- Lies inside a clamp tube, under the nuts of two M10 studs, and spreads their pull over the tube's wall. Each stud pulls 1.5 kN.
- The tube measures 100 x 50 outside with a 5 mm wall, and its inside corners are R2.5. The plate lies on one of the 100 mm walls.
- Datum: mid-height of that wall, midway between the studs along the tube. One stud is at -6.5 along and 30 up, the other at +6.5 along and 30 down.
- The studs stand 22.5 out of the wall's inside face. Nut and washers take 12.6 of that; the washers are 20 across.
- It is slid in from the tube's open end, 111.5 away. Another bolt's washer begins 40 from the datum.
- Both ends of the tube need it, with the stud pattern mirrored.
- 2,400 a year, for a dry room.

One plate under both nuts goes in more easily than two loose ones, and it can't turn, since two studs pass through it. It is laser-cut from 6 mm S355, with no bends.

The wall is 90 high inside, and its corners leave 85 of flat. At 84 high the plate rests on the flat and not on the radii. A width of 50 reaches 8.5 mm beyond the washers. The two nuts then press on about 4,000 mm² in place of 220 mm² under each washer: 3,000 / 4,000 = 0.75 MPa on the mean, against 1,500 / 220 = 7 MPa.

The studs leave 22.5 - 12.6 = 9.9 mm for plate and spare thread. With 6 mm of plate, 3.9 mm of thread still shows beyond the nut.

The two 11 mm holes sit on a diagonal. Turned over, the same plate fits the mirrored pattern at the other end, so there is only one part to stock.

The model, in OpenSCAD:

```openscad
// Stud plate.

$fn = 96;

stud_d = 10;
studs_at = [for (s = [-1, 1], p = [[517, 30], [530, -30]]) [s * p[0], p[1]]];  // along the clamp, above its middle
studs_y = (studs_at[3][0] + studs_at[2][0]) / 2;
stud_plate_w = 50;  // under the nuts, so that they don't dent the tube
stud_plate_h = 84;
stud_plate_t = 6;
stud_plate_corner = 3;
clearance = [[4, 4.5], [5, 5.5], [6, 6.6], [8, 9], [10, 11], [12, 13.5], [16, 17.5]];

function clearance_d(d) = [for (c = clearance) if (c[0] == d) c[1]][0];

module rounded_rectangle(w, h, r) {
    offset(r = r)
        square([w - 2 * r, h - 2 * r], center = true);
}

rotate([90, 0, 90])
    linear_extrude(height = stud_plate_t, center = true)
        difference() {
            rounded_rectangle(stud_plate_w, stud_plate_h, stud_plate_corner);
            for (p = studs_at)
                if (p[0] > 0)
                    translate([p[0] - studs_y, p[1]])
                        circle(d = clearance_d(stud_d));
        }
```
